The lower handle of a locking plier is squeezed by hand and also serves as one half of the toggle. Taking its front rivet as datum (x rearward, y up), it joins a 6 mm thick jaw there to a 5 mm thick link at (19, 9.8), each on a rivet with a 5 mm shank and 4 mm tenon, and passes 6.1 kN between the two; a release lever 6 mm wide pivots inside it at (33.5, 8.6) on a rivet with a 3 mm shank and 2.4 mm tenon, rests its tail on this part's floor and reaches to x 98, where a finger must get at it. The jaw's heel swings through the front of this part and must end the opening stroke against it; 100,000 a year are needed, for damp workshops.

A channel open at the top holds the jaw, link and lever between two cheeks and gives the palm a smooth back. It is pressed from 2 mm 16MnCr5, 10.4 mm wide outside and 6.4 mm inside.

Each cheek takes half the toggle force. The hole that fits the tenon is 4.1 mm, so it bears 3,050 / (2 × 4.1) = 370 MPa. Carbonitriding to 50 HRC covers that and wear in the grip. Nickel plating after it keeps off rust in damp workshops.

The web is cut away ahead of x 6.3, so the jaw's heel can swing through. The cut edge is what the heel meets when fully open. At the rear the handle ends at x 84.5 with a round tip, which leaves over 13 mm of the lever free for a finger.

The back is a gentle curve with 4 mm corners, which presses without an undercut. Its grip panel is coined 0.2 mm deep, with cross grooves 0.25 mm deeper at a 2 mm pitch.

The model, in CadQuery:

```python
"""Moving handle.

The origin is the pivot on which the jaw turns, midway between the cheeks; x runs rearward and y up.
The front rivet, the brief's datum, is at HEEL.
"""

import cadquery as cq

HEEL = (-4.5, -24)
KNEE = (14.5, -14.2)
FULCRUM = (29, -15.4)
SHEET = 2
JAW_T = 6
GAP = JAW_T + 0.4
WIDTH = GAP + 2 * SHEET
RIVET = (5, 4, 6.8, 1.8, SHEET)
SMALL_RIVET = (3, 2.4, 5, 1.3, SHEET)
SEAT_PLAY = 0.1
GROOVE_W, GROOVE_DEPTH, GROOVE_PITCH, GROOVE_MARGIN = 0.6, 0.25, 2, 1.7
PANEL_DEPTH = 0.2  # the moving handle's border is a step
MOVING_PANEL = [(40.5, -33, 0), (40.5, -18.8, 2.5), (44.5, -15.4, 3), (57, -19.3, 60), (69.1, -24.6, 2.5), (69.1, -33, 0)]
HANDLE_BACK, HANDLE_R = [(-20, -39.1, 5), (32.3, -19, 86), (95, -33, 5)], 4
WEB_X = 1.8
HANDLE_TIP = 80
HANDLE_SIDE = [(-12.3, -22, 5), (13.5, -8.3, 9), (34, -11, 90), (62, -19, 90), (80.3, -28.2, 1.2),
               (78.5, -32, 0), (4, -32, 0), (WEB_X, -28.5, 1.5), (-7.7, -29.7, 5)]


def outline(corners):
    """The wire through the corners, each rounded to its radius."""
    wire = cq.Wire.makePolygon([cq.Vector(x, y) for x, y, _ in corners], close=True)
    for x, y, radius in corners:
        if radius:
            corner = min(wire.Vertices(), key=lambda v: (v.Center() - cq.Vector(x, y)).Length)
            wire = wire.fillet2D(radius, [corner])
    return wire


def prism(wire, reach):
    """The solid inside a wire, reaching so far to both sides of the middle plane."""
    base = wire.translate(cq.Vector(0, 0, -reach))
    return cq.Workplane(obj=cq.Solid.extrudeLinear(base, [], cq.Vector(0, 0, 2 * reach)))


def seats(size, *centres):
    """A rivet's holes in a fork: the upper cheek takes its shank, the lower its tenon."""
    shank, tenon = size[:2]
    return (
        cq.Workplane()
        .pushPoints(centres).circle((shank + SEAT_PLAY) / 2).extrude(WIDTH)
        .pushPoints(centres).circle((tenon + SEAT_PLAY) / 2).extrude(-WIDTH)
    )


def cross_grooves(panel):
    """The cross grooves of a grip, as prisms across the handle."""
    field = outline(panel)
    box = field.BoundingBox()
    inner = field.offset2D(-GROOVE_MARGIN)[0]
    return (
        cq.Workplane(origin=(box.center.x, box.center.y, 0))
        .rarray(GROOVE_PITCH, 1, round(box.xlen / GROOVE_PITCH) - 1, 1)
        .box(GROOVE_W, box.ylen, 2 * WIDTH)
        .intersect(prism(inner, WIDTH))
    )


def channel_form(back, width, radius, inset):
    """The body of a channel with a curved back, so much inside its outer face."""
    wire = outline([*back, (back[-1][0], 5, radius + 1), (back[0][0], 5, radius + 1)])
    if inset:
        wire = wire.offset2D(-inset)[0]
    return prism(wire, width / 2 - inset).faces("|Z").edges().fillet(radius - inset)


def round_tip(x, width):
    """What is left of a channel when its tip at x is trimmed round."""
    return cq.Workplane("XZ").slot2D(2 * x, width + 0.4).extrude(x)


def moving_grip():
    """The moving handle's outer form, with its sunk and grooved panel."""
    form = channel_form(HANDLE_BACK, WIDTH, HANDLE_R, 0)
    panel = prism(outline(MOVING_PANEL), WIDTH)
    for marks, depth in ((panel, PANEL_DEPTH), (cross_grooves(MOVING_PANEL), PANEL_DEPTH + GROOVE_DEPTH)):
        form = form.cut(marks.cut(channel_form(HANDLE_BACK, WIDTH, HANDLE_R, depth)))
    return form


handle = (
    moving_grip()
    .cut(channel_form(HANDLE_BACK, WIDTH, HANDLE_R, SHEET))
    .intersect(prism(outline(HANDLE_SIDE), WIDTH))
    .intersect(round_tip(HANDLE_TIP, WIDTH))
    .cut(
        cq.Workplane(origin=(WEB_X - 2 * WIDTH, HEEL[1], 0))
        .box(2 * WIDTH, 2 * WIDTH, GAP, centered=(False, True, True))
    )
    .cut(seats(RIVET, HEEL, KNEE))
    .cut(seats(SMALL_RIVET, FULCRUM))
)

result = handle
```
